The last turning part of a handling robot: tools bolt to its outer face, and a reducer drives it from behind.

- Datum: the outer face, z = 0, inward negative.
- Outer face to ISO 9409-1-40-4-M6: four M6 on a 40 mm circle, 6 H7 dowel hole on the same circle, 25 H7 recess, 50 h8 outside.
- Crossed-roller bearing 30 × 55 × 10 from z = −23.5 to −13.5. A picked shim of about 0.5 mm lies between its inner ring and this part.
- Lip seal for a 50 mm shaft, from z = −10 to −6, slid on from the inner side.
- A 2 mm clamping disc at z = −23.5, then the reducer's 3 mm output boss with a 10 mm bore. Six M5 × 16 screws on a 19 mm circle hold both.
- Loads: 400 N, 44 N m about the axis, 96 N m bending.
- A mark shows its zero position.
- Wet grit outside.
- 1,500 a year.

Tool pilot, seal track and bearing seat must run true to each other, so this is a turned part. Stainless steel leaves no coating to wear off under the seal. 303 cuts freely, but it is too soft for this track: it has about 200 HB and cannot be hardened, where a lip seal with grit outside wants 55 HRC, so grit under the lip would groove it until it leaks. The steel is therefore stainless 440C, tapped first, then hardened to at least 55 HRC, with pilot, track, bearing seat, spigot, outer face and the head's back ground afterwards, the track without lead. It rusts sooner than 303, but stands fresh water if it is tempered at no more than 200 °C. Hardening also moves the 25 mm recess and the dowel hole, so both are left 0.2 mm undersize and ground to H7 after it.

The 50 mm head serves as tool pilot and as seal track. Its inner edge has a 30° ramp that rises 1.2 mm, so the lip is not cut when the seal goes on. The head's back lies at z = −13.03. That leaves 0.47 mm for a shim picked 0.03 mm thicker, which nips the bearing's ring.

Behind it come the 30 mm bearing seat and a spigot of 9.97 mm, 4.5 mm long, that centres the reducer's boss. No tool leaves a square corner between seat and head: the radius of a 0.2 mm tool nose would hold the shim, with its 30.1 mm bore, about 0.07 mm off the head. So the seat has an undercut there, 0.3 mm deep and 2 mm wide, and the bearing keeps 8.5 mm of seat. The undercut also goes 0.3 mm into the head, because the shim can sink into it and would otherwise rest on the radius at its root.

The rear M5 threads are 12.5 mm deep. The screws pass 5 mm of disc and boss and hold in 11 mm. All holes are blind, so no water gets in through them: about 2.8 mm of metal stays between the rear holes and the 5 mm deep recess. A 3 mm notch in the rim, opposite the dowel, marks zero.

The model, in OpenSCAD, is the finished part, with the recess and the dowel hole as ground:

```openscad
// Tool flange.

$fn = 96;
eps = 0.01;

FLANGE_REACH = 85;
PITCH = [[5, 0.8], [6, 1]];  // ISO 261
RUN_OUT = 3;  // pitches that a blind tap hole is drilled past its thread
LEAD_IN = 0.5;
FIT = 0.03;  // off the shaft of each sliding fit
SHIM = 0.5;  // each output bearing's stack is measured, and gets the shim of a set that is this much thicker than its room:
NIP = 0.03;
SHIM_ROOM = SHIM - NIP;
SEAL_SLANT = 30;
O_RING_LEAD = 1.2;
MARK_SIZE = 3;

REDUCER_6_BORE = 10;  // of the flexspline's boss; cup type, size 17
REDUCER_6_BOSS_SCREWS = [5, 19, 6];  // thread, circle, count
OUTPUT_6_X = 59.5;
ROLLER_BEARING = [30, 55, 10];
CLAMP_DISC = [37, 2];
TOOL_FLANGE_D = 50;  // ISO 9409-1-40-4-M6
TOOL_RECESS = [25, 5];
TOOL_CIRCLE = 40;
TOOL_TAPS = [6, 8];  // diameter, depth
TOOL_DOWEL = [6, 8.5];  // this and the recess are ground to size after hardening
OUTPUT_6_TAPS_LEVEL = OUTPUT_6_X + CLAMP_DISC[1] - FLANGE_REACH;
OUTPUT_6_TAPS_DEPTH = 12.5;
FLANGE_MARK_ANGLE = 180;
UNDERCUT_DEPTH = 0.3;  // it is as deep in the head as in the bearing seat, so that the shim clears the radius at its root
UNDERCUT_WIDTH = 2;

FLANGE_BACK = OUTPUT_6_X + CLAMP_DISC[1] + ROLLER_BEARING[2] + SHIM_ROOM - FLANGE_REACH;
SPIGOT_R = (REDUCER_6_BORE - FIT) / 2;
SPIGOT_END = OUTPUT_6_TAPS_LEVEL - 4.5;
SEAT_R = ROLLER_BEARING[0] / 2;
FLANGE_R = TOOL_FLANGE_D / 2;
RECESS_R = TOOL_RECESS[0] / 2;

SEAT_UNDERCUT = [
    [SEAT_R, FLANGE_BACK - UNDERCUT_WIDTH],
    [SEAT_R - UNDERCUT_DEPTH, FLANGE_BACK - UNDERCUT_WIDTH + LEAD_IN],
    [SEAT_R - UNDERCUT_DEPTH, FLANGE_BACK + UNDERCUT_DEPTH],
    [SEAT_R + LEAD_IN, FLANGE_BACK]
];

// A diameter that a wrist seal mounts from its start.
SEAL_JOURNAL = [
    [FLANGE_R - O_RING_LEAD, FLANGE_BACK],
    [FLANGE_R, FLANGE_BACK + O_RING_LEAD / tan(SEAL_SLANT)],
    [FLANGE_R, -LEAD_IN]
];

TOOL_FLANGE = concat(
    [
        [0, SPIGOT_END],
        [SPIGOT_R - LEAD_IN, SPIGOT_END],
        [SPIGOT_R, SPIGOT_END + LEAD_IN],
        [SPIGOT_R, OUTPUT_6_TAPS_LEVEL],
        [SEAT_R, OUTPUT_6_TAPS_LEVEL]
    ],
    SEAT_UNDERCUT,
    SEAL_JOURNAL,
    [
        [FLANGE_R - LEAD_IN, 0],
        [RECESS_R + LEAD_IN, 0],
        [RECESS_R, -LEAD_IN],
        [RECESS_R, -TOOL_RECESS[1]],
        [0, -TOOL_RECESS[1]]
    ]
);

function tap_drill(d) = round((d - lookup(d, PITCH) + 0.01) * 10) / 10;

module ring(circle, count, first = 0)
    for (k = [0 : count - 1])
        rotate(first + k * 360 / count) translate([circle / 2, 0, 0]) children();

// A blind hole down from z = 0, with its core drilled deeper to a point.
module blind_hole(d, depth, core, deep)
    rotate_extrude()
        polygon([
            [0, eps], [d / 2, eps], [d / 2, -depth],
            [core, -depth], [core, -deep], [0, -deep - core * tan(20)]
        ]);

module tap(d, depth)
    blind_hole(d, depth, tap_drill(d) / 2, depth + RUN_OUT * lookup(d, PITCH));

module ream(d, depth)
    blind_hole(d, depth, d / 2 - 0.1, depth + 0.6);

// A notch in the rim of the face at z = 0.
module notch(r, angle)
    rotate(angle) translate([0, 0, -MARK_SIZE])
        linear_extrude(MARK_SIZE + 1)
            hull()
                for (x = [r - 0.5, r + 6])
                    translate([x, 0]) circle(d = MARK_SIZE);

difference() {
    rotate_extrude() polygon(TOOL_FLANGE);

    ring(TOOL_CIRCLE, 4, 45) tap(TOOL_TAPS[0], TOOL_TAPS[1]);
    translate([TOOL_CIRCLE / 2, 0, 0]) ream(TOOL_DOWEL[0], TOOL_DOWEL[1]);
    translate([0, 0, OUTPUT_6_TAPS_LEVEL]) rotate([180, 0, 0])
        ring(REDUCER_6_BOSS_SCREWS[1], REDUCER_6_BOSS_SCREWS[2])
            tap(REDUCER_6_BOSS_SCREWS[0], OUTPUT_6_TAPS_DEPTH);

    notch(FLANGE_R, FLANGE_MARK_ANGLE);
}
```
